The front arm of a folding drone is a channel, open below, that holds motor wires and a lamp. It needs a lid: 60,000 a year.

Datum: hinge axis, at the channel's lower rim; x runs along the arm. The rim is level to x = 19, falls 3.8 mm by x = 104.5, then stays level. In plan the arm is a ring of 8.5 mm radius at the hinge, a bar 13 mm wide, a neck that flares by 22° a side, and a pod of 14 mm radius at x = 124 with 1.2 mm walls. Draft widens the pod to 12.85 mm radius inside, just above its rim.

A sleeve 9.4 mm across passes down through the rim at the hinge. A lamp lens 12 mm across points down at x = 124; its 14.5 mm flange must be held up at rim level, and the lamp's board lies on it, under posts in the pod. Bosses with 1.35 mm pilots at x = 30, 64 and 98 end 1.5 mm above the rim. When the arm swings, the shoulder beneath it is 1.5 mm below the rim. On the shoulder lies a steel tie 0.3 mm thick: an eye 10 mm across round the hinge, which is the arm's thrust washer, and a strip 4 mm wide that runs inboard from it. The hinge has 0.25 mm of end play. Full thrust at the pod is 3.2 N.

The shoulder leaves 1.5 mm under the rim, so the plate is 1.2 mm thick and clears it by 0.3 mm. Round the hinge the tie fills that gap, so the plate has no clearance there and slides on the tie; if it stands a little proud, it takes up some of the hinge's end play. It follows the rim's slope and the arm's outline, so the joint is one line along the edge.

PA6-GF30 is stiff at this thickness and helps the open channel carry the motor's thrust.

Three raised seats, 5.5 mm across, meet the arm's bosses. Each takes the head of a 1.7 x 5 thread-forming screw in a recess 1.5 mm deep, so nothing stands out below, and 3.8 mm of screw enters the boss.

The last screw is 26 mm short of the pod's centre. Two curved lips, 1.2 mm high, therefore enter the pod with 0.15 mm of play and keep the end from shifting sideways. The lens drops through a 12.3 mm hole and rests on its flange, with the lamp's board on top, so it needs no fixing of its own. The hole at the hinge is 9.8 mm, 0.2 mm clear of the sleeve all round.

CAD program (CadQuery, mm):

```python
"""Front arm cover. The origin is on the hinge axis at the cover's underside, 1.2 mm below the channel's rim."""

from math import cos, radians, sin, sqrt, tan
import cadquery as cq

DRAFT = 1
FINE_CLEAR = 1.9
FINE_HEAD_ROOM = 3.6
ARM_W = 13
ARM_WALL = 1.2
ROOT_R = 8.5
CREASE = 19
POD_R = 14
FLARE = 22
RAMP = 19.5  # the underside's slope ends 19.5 short of the pod's centre
ARM_LENGTH, ARM_DROP = 124, 3.8
COVER_BOSS_H, COVER_SEAT = 2.7, 1.5
LENS_D = 12
SLEEVE_D = 9.4


def post(at, d, root, tip):
    """A boss or a cored hole along Z: d across at its tip, wider toward its root."""
    height = tip - root
    return cq.Workplane(obj=cq.Solid.makeCone(d / 2 + height * tan(radians(DRAFT)), d / 2, height, cq.Vector(*at, root)))


def bore(at, d, z0, z1):
    return cq.Workplane("XY", origin=(*at, z0)).circle(d / 2).extrude(z1 - z0)


def polar(r, angle):
    return r * cos(radians(angle)), r * sin(radians(angle))


def arm_plan():
    """Root ring, flat bar, flared neck and motor pod."""
    half = ARM_W / 2
    tx, ty = polar(POD_R, 90 + FLARE)
    root_x = sqrt(ROOT_R**2 - half**2)
    neck_x = ARM_LENGTH + tx - (ty - half) / tan(radians(FLARE))
    return (
        cq.Workplane("XY", origin=(0, 0, -8))
        .moveTo(root_x, half)
        .threePointArc((-ROOT_R, 0), (root_x, -half))
        .lineTo(neck_x, -half)
        .lineTo(ARM_LENGTH + tx, -ty)
        .threePointArc((ARM_LENGTH + POD_R, 0), (ARM_LENGTH + tx, ty))
        .lineTo(neck_x, half)
        .close()
        .extrude(24)
    )


def underside(s):
    return -ARM_DROP * min(max((s - CREASE) / (ARM_LENGTH - RAMP - CREASE), 0), 1)


def arm_line(lift):
    """The arm's underside in side view, raised by lift."""
    return [(s, underside(s) + lift) for s in (-40, CREASE, ARM_LENGTH - RAMP, ARM_LENGTH + 40)]


level = ARM_WALL - ARM_DROP
side_view = cq.Workplane("XZ").polyline(arm_line(0) + arm_line(ARM_WALL)[::-1]).close().extrude(20, both=True)
cover = arm_plan().intersect(side_view)

for at in [(s, 0) for s in (30, (ARM_LENGTH + 4) / 2, ARM_LENGTH - 26)]:
    z = underside(at[0])
    cover = (
        cover.union(post(at, FINE_HEAD_ROOM + 1.9, z + 0.6, z + COVER_BOSS_H))
        .cut(post(at, FINE_HEAD_ROOM, z - 1, z + COVER_SEAT))
        .cut(bore(at, FINE_CLEAR, z, z + 4))
    )

# lips that enter the pod
pod = cq.Workplane("XY", origin=(ARM_LENGTH, 0, level))
lips = (
    pod.circle(POD_R - ARM_WALL - 0.1)
    .circle(POD_R - ARM_WALL - 1.1)
    .extrude(1.2)
    .intersect(pod.rect(13, 30).extrude(1.2))
)

result = (
    cover.union(lips)
    .cut(bore((0, 0), SLEEVE_D + 0.4, -1, 3))
    .cut(bore((ARM_LENGTH, 0), LENS_D + 0.3, level - 2, level + 1))
)
```
